- Job: standing housing of a live lathe centre; 5,000 a year, used in coolant.
- Datum: Morse 2 gauge line (ISO 296, Ø17.780, 1:20.02) at the quill's mouth; plus is towards the work. Stay 2 mm clear of the quill's face.
- Ejector: 12 mm flat screw, meeting the shank's end between −60 and −64.
- Needle bearing: Ø13 drawn cup, pressed in, −18 to −6.
- Thrust bearing: Ø28, bore 16, standing on a face at +13.75; its turning washer ends at +22.75.
- Roller bearing cup: Ø35, must slide, +26.5 to +36.5.
- Cap: M36 × 0.75, thread +37 to +41.1; Ø39 flange from +42.3, needing 0.4 mm travel.
- Turning spindle: Ø13 up to +6.5, Ø14.9 above; ends at −19.
- Rear vent, closed by an M5 × 8 screw, head Ø8.5 × 5.
- Loads: 2.11 kN across at +28.3, 1.13 kN opposite at −12, 1.5 kN thrust.
- Head: Ø43 at most.

The taper and the bearing seats must share one axis, so this is one piece of 42CrMo4, turned from bar, hardened to 45 HRC and ground.

The main bores step down from the front: thread, 35 mm cup seat, 29 mm thrust chamber, 15.5 mm throat, 13.5 mm passage and 12.98 mm needle seat. Reliefs give the threading tool and grinding wheel room to run out. The chamber clears the turning washer by 0.5 mm a side.

The neck is the weak section, 17.5 mm outside and 13.5 mm inside. There 2.11 kN × 27 mm over 340 mm³ gives 168 MPa, which this hardened steel carries easily. Fillets of 1 mm ease both its ends.

The head is 39 mm, flush with the cap, and starts 3.5 mm from the quill. The tail is cut to 13.8 mm so that ejection burrs stay below the taper. The plug's seat is 6 mm deep, which sinks the 5 mm screw head out of the ejector's reach.

CAD program (OpenSCAD, mm):

```openscad
// Body, drawn with its tail at z = 0 and the work's end up; the brief's gauge line is at z = 63.

$fn = 96;

LENGTH = 142;
EDGE = 0.3;  // broken edges
CORNER_R = 0.6;  // inside corners of hardened pieces
RAMP = tan(30);  // steps, reliefs and centre holes
LEAD = tan(15);  // lead-ins of press fits, and the run-out of the cup's seat
CARBIDE_POINT = tan(70);  // floors of drilled holes
ROLLER_D = 35;
ROLLER_W = 11.75;
CUP_W = 10;
THRUST_W = 9;
NEEDLE_D = 13;
NEEDLE_W = 12;
PLUG_D = 5;
NOSE_L = 34;
SLINGER_PROUD = 0.5;
RIM_L = 2.2;
RIM_GAP = 0.4;  // under the flange: travel for setting the preload
CAP_D = 36;
CAP_L = 8;
SPACER_W = 2;
// ISO 296 Morse 2 taper; enters 63 of the standard's 64, the head 3.5 clear
GAUGE_D = 17.78;
TAPER = 1 / 20.02;
GAUGE_Z = 63;
TAIL_D = 13.8;
TAIL_L = 5;
TAIL_CHAMFER = 0.5;
NECK_D = 17.5;
NECK_Z = 64;
NECK_R = 1;
HEAD_D = 39;
HEAD_Z = 66.5;
HEAD_CHAMFER = 1.5;
CUP_SEAT_D = ROLLER_D;  // 35 H5: the cup slides, so that the cap can set the preload
NEEDLE_SEAT_D = NEEDLE_D - 0.02;  // 13 N6: the fit holds and rounds the drawn cup
// run-outs of the thread and the cup's seat
THREAD_RELIEF_D = 36.2;
SEAT_RELIEF_D = 35.4;
RELIEF_W = 1.5;
// wheel run-out at the needle cup's stop
NEEDLE_RELIEF_D = 13.2;
NEEDLE_RELIEF_W = 1;
SEAT_OVER = 0.5;  // seats and reliefs run past the ends of their bearings
CHAMBER_D = 29;  // clears the turning washer, and lets the other centre on its balls
// clear the stem and its waist
THROAT_D = 15.5;
THROAT_Z = 69.5;
PASSAGE_D = 13.5;
// behind the needle cup, for the spindle's end and a puller's claws
WELL_D = 11;
WELL_L = 2;
VENT_D = 4.2;  // M5 tap drill, right through: lets air and spare grease out
PLUG_SEAT_D = 9;
PLUG_Z = 6;
TAPPED_L = 10;
TAIL_CENTRE_D = 10.5;
NOSE_Z = LENGTH - NOSE_L;
FACE_Z = NOSE_Z - SLINGER_PROUD;
BODY_L = FACE_Z - RIM_L - RIM_GAP;
CAP_Z = FACE_Z - CAP_L;
ROLLER_Z = CAP_Z - ROLLER_W;
SPACER_Z = ROLLER_Z - SPACER_W;
FLOOR_Z = SPACER_Z - THRUST_W;
NEEDLE_Z = 45;
THREAD_RELIEF_Z = CAP_Z - SEAT_OVER;
CUP_SEAT_Z = CAP_Z - CUP_W - SEAT_OVER;
SEAT_RELIEF_Z = CUP_SEAT_Z - RELIEF_W;
CHAMBER_Z = SEAT_RELIEF_Z - (SEAT_RELIEF_D - CHAMBER_D) / 2;
PASSAGE_Z = NEEDLE_Z + NEEDLE_W + SEAT_OVER;
WELL_Z = NEEDLE_Z - WELL_L;
eps = 0.01;

// Diameter of the Morse taper at a height.
function taper_d(z) = GAUGE_D + (z - GAUGE_Z) * TAPER;

// Length of a cone between two diameters.
function cone_l(large, small, slope = RAMP) = (large - small) / 2 / slope;

// Arc of radius r in the corner p between its neighbours a and b.
function corner_arc(a, p, b, r) =
    let (
        u = (a - p) / norm(a - p),
        v = (b - p) / norm(b - p),
        half = acos(u * v) / 2,
        centre = p + (u + v) / norm(u + v) * r / sin(half),
        start = p + u * r / tan(half) - centre,
        from = atan2(start[1], start[0]),
        turn = -sign(cross(u, v)) * (180 - 2 * half),
        steps = ceil(abs(turn) / 360 * $fn)
    )
    [for (i = [0:steps]) let (t = from + turn * i / steps) centre + r * [cos(t), sin(t)]];

// Solid of revolution between the axis and an outline of [diameter, z] or [diameter, z, fillet radius].
module turned(corners) {
    last = len(corners) - 1;
    outline = concat(
        [[0, corners[0][1]]],
        [for (c = corners) [c[0] / 2, c[1]]],
        [[0, corners[last][1]]]
    );
    rotate_extrude()
        polygon(concat(
            [outline[0]],
            [for (i = [0:last])
                each len(corners[i]) > 2
                    ? corner_arc(outline[i], outline[i + 1], outline[i + 2], corners[i][2])
                    : [outline[i + 1]]],
            [outline[last + 2]]
        ));
}

difference() {
    // Tail, Morse taper, neck and head
    turned([
        [TAIL_D - 2 * TAIL_CHAMFER, 0],
        [TAIL_D, TAIL_CHAMFER],
        [TAIL_D, TAIL_L - TAIL_CHAMFER],
        [taper_d(TAIL_L), TAIL_L],
        [taper_d(NECK_Z), NECK_Z],
        [NECK_D, NECK_Z + cone_l(taper_d(NECK_Z), NECK_D), NECK_R],
        [NECK_D, HEAD_Z, NECK_R],
        [HEAD_D - 2 * HEAD_CHAMFER, HEAD_Z],
        [HEAD_D, HEAD_Z + HEAD_CHAMFER],
        [HEAD_D, BODY_L - EDGE / 2],
        [HEAD_D - EDGE, BODY_L]
    ]);

    // Thrust chamber, cup seat and cap thread
    turned([
        [CHAMBER_D, FLOOR_Z, CORNER_R],
        [CHAMBER_D, CHAMBER_Z],
        [SEAT_RELIEF_D, SEAT_RELIEF_Z, CORNER_R],
        [SEAT_RELIEF_D, CUP_SEAT_Z - cone_l(SEAT_RELIEF_D, CUP_SEAT_D, LEAD), CORNER_R],
        [CUP_SEAT_D, CUP_SEAT_Z],
        [CUP_SEAT_D, THREAD_RELIEF_Z - EDGE],
        [CUP_SEAT_D + 2 * EDGE, THREAD_RELIEF_Z],
        [THREAD_RELIEF_D, THREAD_RELIEF_Z],
        [THREAD_RELIEF_D, THREAD_RELIEF_Z + RELIEF_W],
        [CAP_D, THREAD_RELIEF_Z + RELIEF_W],
        [CAP_D, BODY_L - (THREAD_RELIEF_D - CAP_D) / 2],
        [THREAD_RELIEF_D, BODY_L],
        [THREAD_RELIEF_D, BODY_L + eps]
    ]);

    // Vent, well, needle seat with its stop and lead-in, passage and throat
    turned([
        [VENT_D, -eps],
        [VENT_D, WELL_Z - cone_l(WELL_D, VENT_D, CARBIDE_POINT)],
        [WELL_D, WELL_Z],
        [WELL_D, NEEDLE_Z],
        [NEEDLE_RELIEF_D, NEEDLE_Z],
        [NEEDLE_RELIEF_D, NEEDLE_Z + NEEDLE_RELIEF_W],
        [NEEDLE_SEAT_D, NEEDLE_Z + NEEDLE_RELIEF_W],
        [NEEDLE_SEAT_D, PASSAGE_Z],
        [PASSAGE_D, PASSAGE_Z + cone_l(PASSAGE_D, NEEDLE_SEAT_D, LEAD)],
        [PASSAGE_D, THROAT_Z - cone_l(THROAT_D, PASSAGE_D, CARBIDE_POINT)],
        [THROAT_D, THROAT_Z],
        [THROAT_D, FLOOR_Z + eps]
    ]);

    // Plug seat and thread, behind a 60 degree centre
    turned([
        [TAIL_CENTRE_D, -eps],
        [TAIL_CENTRE_D, 0],
        [PLUG_SEAT_D, cone_l(TAIL_CENTRE_D, PLUG_SEAT_D)],
        [PLUG_SEAT_D, PLUG_Z],
        [PLUG_D, PLUG_Z],
        [PLUG_D, PLUG_Z + TAPPED_L]
    ]);
}
```
